A wheeled robot carries its screen on a mast. This part takes the mast's load over the battery and electronics and down to the chassis tray. Origin: midway between the mast's tubes, on the face under the deck.

1. Mast foot: four M6 screws from above at (±39, ±80).
2. Two 25 mm tubes at x = ±48 reach 5 mm below the face.
3. Tray: upright walls with inner faces at x = ±143; M5 screws from outside at y = -34, 0 and 34, 201 mm below the face.
4. Loads: 13 N fore and aft (y) at 858 mm above the face, 25 N sideways, or 130 N upward when the robot is lifted. The screen shouldn't sway visibly.
5. Room: y within ±104 mm, but only ±54 mm from 161 mm below the face downward, where the wheel drives and some nuts stand at the tray's walls. Leads cross 32 mm below the face, electronics fill x within ±133 mm lower down, and a lead drops through at (126, -20).
6. 12 a year.

Stiffness decides this part. The fore-and-aft push makes 13 x 0.858 = 11 N m, which the screws, 160 mm apart, turn into 35 N each. Half the plate, flat and 3 mm thick, would give about 2 mm over the 286 mm span, and the screen would sway by some 20 mm. So I fold both long edges down into lips 26 mm deep. Each is about twenty times as stiff as that flat half, carries 35 x 104 / 338 = 11 MPa, and stays above the crossing leads.

The piece is one sheet of 3 mm 5052-H32, cut by laser and folded; the lips are bent before the legs. The legs lie against the tray's inner walls. They are wide at the top and 100 mm wide at the foot, with a window in the middle to save weight. Clinch nuts take the M5 and M6 screws, as no spanner gets behind them.

The tubes pass 30 mm holes without touching. Two openings of 52 x 130 mm in the top lighten it, and one passes the lead.

CAD program (build123d, mm):

```python
"""Mast bridge. Top face on z = 0. Its two lips are the beams that carry the mast's moment to the legs."""

import math
from build123d import *

SHEET = 3
TRAY_HALF = 146
BRIDGE_HALF_X, BRIDGE_HALF_Y, BRIDGE_LIP = TRAY_HALF - SHEET, 100, 26
LEG_Z, LEG_HALF, LEG_KNEE, LEG_SHOULDER = 50, 50, 115, 235
BRIDGE_SCREW_Y = (-34, 0, 34)
WALL_SCREW_Z = 66
DECK_Z = 270
PANEL_T = 3
BRIDGE_TOP = DECK_Z - PANEL_T
TUBE_X = 48
BRIDGE_HOLE = 30
TOE_X = 39
TOE_SCREW_Y = 80
CLINCH = {3: (6.3, 1.5, 4.2), 4: (7.9, 2, 5.4), 5: (8.7, 2, 6.4), 6: (11, 4, 8.7)}  # body, height, hole
SIDES = (-1, 1)
CUT = Mode.SUBTRACT
Z = Vector(0, 0, 1)


def corners(x, y):
    return [(sx * x, sy * y) for sx in SIDES for sy in SIDES]


def nearest(sketch, point):
    return sketch.vertices().sort_by_distance(Vector(point))[0]


def bent(plane, points, t):
    """The section of a bent sheet about its middle line; every inner radius is one thickness."""
    line = [Vector(p) for p in points]
    normals = [Z.cross(b - a).normalized() for a, b in zip(line, line[1:])]
    pairs = list(zip([normals[0], *normals], [*normals, normals[-1]]))
    mitres = [(m + n) * (t / 2 / (1 + m.dot(n))) for m, n in pairs]
    with BuildSketch(plane) as section:
        Polygon(*[p - m for p, m in zip(line, mitres)], *[p + m for p, m in zip(line, mitres)][::-1], align=None)
        for p, mitre, (m, n) in list(zip(line, mitres, pairs))[1:-1]:
            inward = math.copysign(1, m.cross(n).Z)
            fillet(nearest(section, p + mitre * inward), t)
            fillet(nearest(section, p - mitre * inward), 2 * t)
    return section.sketch


x, y, mid = BRIDGE_HALF_X - SHEET / 2, BRIDGE_HALF_Y - SHEET / 2, -SHEET / 2
foot, knee, shoulder = (z - BRIDGE_TOP for z in (LEG_Z, LEG_KNEE, LEG_SHOULDER))
wide = BRIDGE_HALF_Y - 2 * SHEET - 2
with BuildPart() as bridge:
    extrude(bent(Plane.XZ, [(-x, foot), (-x, mid), (x, mid), (x, foot)], SHEET), wide, both=True)
    with BuildSketch(Plane.YZ) as waste:
        Polygon((LEG_HALF, foot), (wide, foot), (wide, shoulder), (LEG_HALF, knee), align=None)
        mirror(about=Plane.YZ)
        Polygon((-24, knee - 12), (24, knee - 12), (66, shoulder - 4), (-66, shoulder - 4), align=None)
        fillet(waste.faces().sort_by(Axis.X)[1].vertices(), 12)
        with Locations(*[(s, WALL_SCREW_Z - BRIDGE_TOP) for s in BRIDGE_SCREW_Y]):
            Circle(CLINCH[5][2] / 2)
    extrude(amount=BRIDGE_HALF_X, both=True, mode=CUT)
    extrude(bent(Plane.YZ, [(-y, -BRIDGE_LIP), (-y, mid), (y, mid), (y, -BRIDGE_LIP)], SHEET), BRIDGE_HALF_X - 2 * SHEET - 2, both=True)
    with BuildSketch():
        with Locations(*corners(TOE_X, TOE_SCREW_Y)):
            Circle(CLINCH[6][2] / 2)
        with Locations((-TUBE_X, 0), (TUBE_X, 0)):
            Circle(BRIDGE_HOLE / 2)
        with Locations((-104, 0), (104, 0)):
            RectangleRounded(52, 130, 10)
    extrude(amount=-SHEET, mode=CUT)

result = bridge.part
```
